Two 6 mm guide rods of a robot's tool stage need their free ends tied together. From the first rod's axis, the second is at (20, 65) mm and a lead screw's end bush, with an 11 mm spigot, at (0, 65); each rod has a groove 3.15 mm wide and 5.2 mm across near its end. A position sensor with two M2 screws 8 mm apart, on a line 60 degrees from x, hangs below at (10.5, 48.5). A moving tool plate passes at x = 26 mm and beyond, its corner cut off from (26, 50) to (33, 57). An overrun can push outward on the bush with about 400 N. Yearly need: two.

The push on the bush tries to lift this plate off the rods, so a close fit alone won't do. M3 set screws from the side run into the rods' grooves and lock it. The first rod lies 19 mm from that side. There the outer 9 mm of the hole is opened to 3.4 mm, which leaves 7 mm to tap.

I mill the plate from 6.35 mm aluminium 6061. That is thick enough to put the set screws at mid-height, level with the grooves.

The outline follows the passing tool plate. Most of the edge stops at x = 19, 7 mm clear. Only round the second rod does a tab reach x = 27, and there the tool plate's cut corner passes about 3 mm away.

The bush is pressed into an 11 mm hole from below, so its flange pushes on solid plate. The sensor's M2 threads are blind, 3.8 mm deep.

The model, in build123d:

```python
"""Rear plate. Its top face is at z = 0, and the first rod's axis at (-39, -3)."""

from math import cos, radians, sin
from build123d import *

PLATE = 6.35  # 1/4 inch plate
NARROW = 25.4
LEAD_IN = 0.3
CORNER = 3  # inside corners keep the cutter's radius
PITCH = {2: 0.4, 3: 0.5, 4: 0.7, 5: 0.8, 6: 1.0}
CLEAR = {2: 2.4, 3: 3.4, 4: 4.5, 5: 5.5}
STAGE_LEFT, STAGE_RIGHT, STAGE_NEAR, STAGE_FAR = -58, -20, -NARROW / 2, 71
TAB_RIGHT, TAB_NEAR = -12, 52.5
STAGE_MID = (STAGE_LEFT + STAGE_RIGHT) / 2
SCREW_AT = (STAGE_MID, 62)
RODS = [(STAGE_MID, -3), (-19, 62)]
ROD_D = 6
ROD_SET_DEPTH = 7  # thread for the rods' set screws
END_BUSH_D = 11
HOME_SIZE, HOME_GAP, HOME_TURN = (8, 16, 7), 2, -30  # position sensor under the plate: its end looks square at the flange of a sleeve that slides on the second rod, across that gap
HOME_HOLES, HOME_THREAD = [(0, -4), (0, 4)], 3.8  # M2
SLEEVE_FLANGE = 18
UP, DOWN = (0, 0, 1), (0, 0, -1)
UNDER_TOP = (Align.CENTER, Align.CENTER, Align.MAX)


def polar(radius, angle):
    return (radius * cos(radians(angle)), radius * sin(radians(angle)))


def around(centre, spots):
    return [(centre[0] + x, centre[1] + y) for x, y in spots]


def on(spots, z, out=UP):
    """Hole mouths at height z, open toward out."""
    return mouths([(x, y, z) for x, y in spots], out)


def mouths(points, out):
    return [Plane(point, z_dir=out).location for point in points]


def hole(places, d, depth, lead_in=0):
    with Locations(*places):
        Hole(d / 2, depth)
        if lead_in:
            Cone(d / 2 - lead_in, d / 2 + lead_in, 2 * lead_in, align=UNDER_TOP, mode=Mode.SUBTRACT)


def blind_thread(places, m, depth):
    hole(places, m, depth)
    hole(places, m - PITCH[m], depth + 2.5 * PITCH[m])


def plate_face(corners):
    """A plate's outline from corners (x, y), or (x, y, radius) where it is rounded."""
    with BuildSketch() as sketch:
        with BuildLine():
            Polyline(*[c[:2] for c in corners], close=True)
        make_face()
        for corner in corners:
            if len(corner) == 3:
                fillet(sketch.vertices().sort_by_distance((*corner[:2], 0))[0], corner[2])
    return sketch.sketch


STAGE_OUTLINE = [(STAGE_LEFT, STAGE_NEAR), (STAGE_RIGHT, STAGE_NEAR), (STAGE_RIGHT, TAB_NEAR, CORNER), (TAB_RIGHT, TAB_NEAR), (TAB_RIGHT, STAGE_FAR), (STAGE_LEFT, STAGE_FAR)]
HOME_AT = around(RODS[1], [polar(SLEEVE_FLANGE / 2 + HOME_GAP + HOME_SIZE[1] / 2, HOME_TURN - 90)])[0]
HOME_TAPS = around(HOME_AT, [polar(y, HOME_TURN + 90) for _, y in HOME_HOLES])

with BuildPart() as part:
    extrude(plate_face(STAGE_OUTLINE), PLATE, dir=DOWN)
    hole(on(RODS, -PLATE, DOWN), ROD_D, PLATE, LEAD_IN)
    hole(on([SCREW_AT], -PLATE, DOWN), END_BUSH_D, PLATE, LEAD_IN)
    blind_thread(on(HOME_TAPS, -PLATE, DOWN), 2, HOME_THREAD)
    for (x, y), edge in zip(RODS, (STAGE_RIGHT, TAB_RIGHT)):
        side = mouths([(edge, y, -PLATE / 2)], (1, 0, 0))
        hole(side, 3, edge - x)
        if edge - x > 2 * ROD_SET_DEPTH:
            hole(side, CLEAR[3], edge - x - ROD_D / 2 - ROD_SET_DEPTH)

result = part.part
```
